- Drives one rubber track of a slope mower.
- Track: pitch 60 mm, drive pockets 21 mm wide and 12 mm deep, 40 mm long at the mouth and 28 mm at the floor, steel cords 8 mm outside its inner face. It must be free to float a little sideways.
- One turn must move the track 600 mm.
- Datum: shaft axis. The hub has a 40 mm pilot, 11 mm long, and a 90 mm flange with four M8 threads on a 66 mm circle.
- Peak torque 125 N m, either way.
- Works in mud, grit and wet grass.
- 1,000 pieces a year.

600 mm a turn at a pitch of 60 means ten teeth. The cords must lie on a circle of 600 / 2π = 95.5 mm radius, so the root circle on which the track rests is 8 mm less: 87.5.

The profile is flat, so I cut it by laser from 16 mm S235 plate. In pockets of 21 mm that leaves 2.5 mm of float at each side. The teeth stand 11 mm high and taper to about 14 mm at the tip, with rounded corners, so that they enter the pockets cleanly.

Peak pull is 125 / 0.0955 = 1,309 N. Even on one tooth, 8 mm above a root of 25 x 16 mm, that bends it with only 6 MPa. Thickness is there for wear, not strength.

The centre hole is 40.4 mm for the pilot, with four 9 mm bolt holes. Ten 26 mm holes take out about 0.7 kg and leave 12 mm of metal between them.

The part in CadQuery (millimetres):

```python
"""Sprocket."""

from math import hypot
import cadquery as cq

TEETH = 10
ROOT_R = 87.5
TOOTH_H = 11
SPROCKET_T = 16
HUB_D = 40
HUB_PCD = 66

tip = ROOT_R + TOOTH_H
tooth = (
    cq.Workplane("XY")
    .polyline([(ROOT_R - 12, -19), (tip, -7), (tip, 7), (ROOT_R - 12, 19)])
    .close()
    .extrude(SPROCKET_T / 2, both=True)
    .edges("|Z and >X")
    .fillet(4)
)

part = cq.Workplane("XY").circle(ROOT_R).extrude(SPROCKET_T / 2, both=True)
for k in range(TEETH):
    part = part.union(tooth.rotate((0, 0, 0), (0, 0, 1), 360 * k / TEETH))

part = (
    part.edges("|Z")
    .filter(lambda e: abs(hypot(e.Center().x, e.Center().y) - ROOT_R) < 0.01)
    .fillet(6)
)

result = (
    part.faces(">Z")
    .workplane(origin=(0, 0, 0))
    .hole(HUB_D + 0.4)
    .polarArray(HUB_PCD / 2, 45, 360, 4)
    .hole(9)
    .polarArray(62, 0, 360, TEETH)
    .hole(26)
)
```
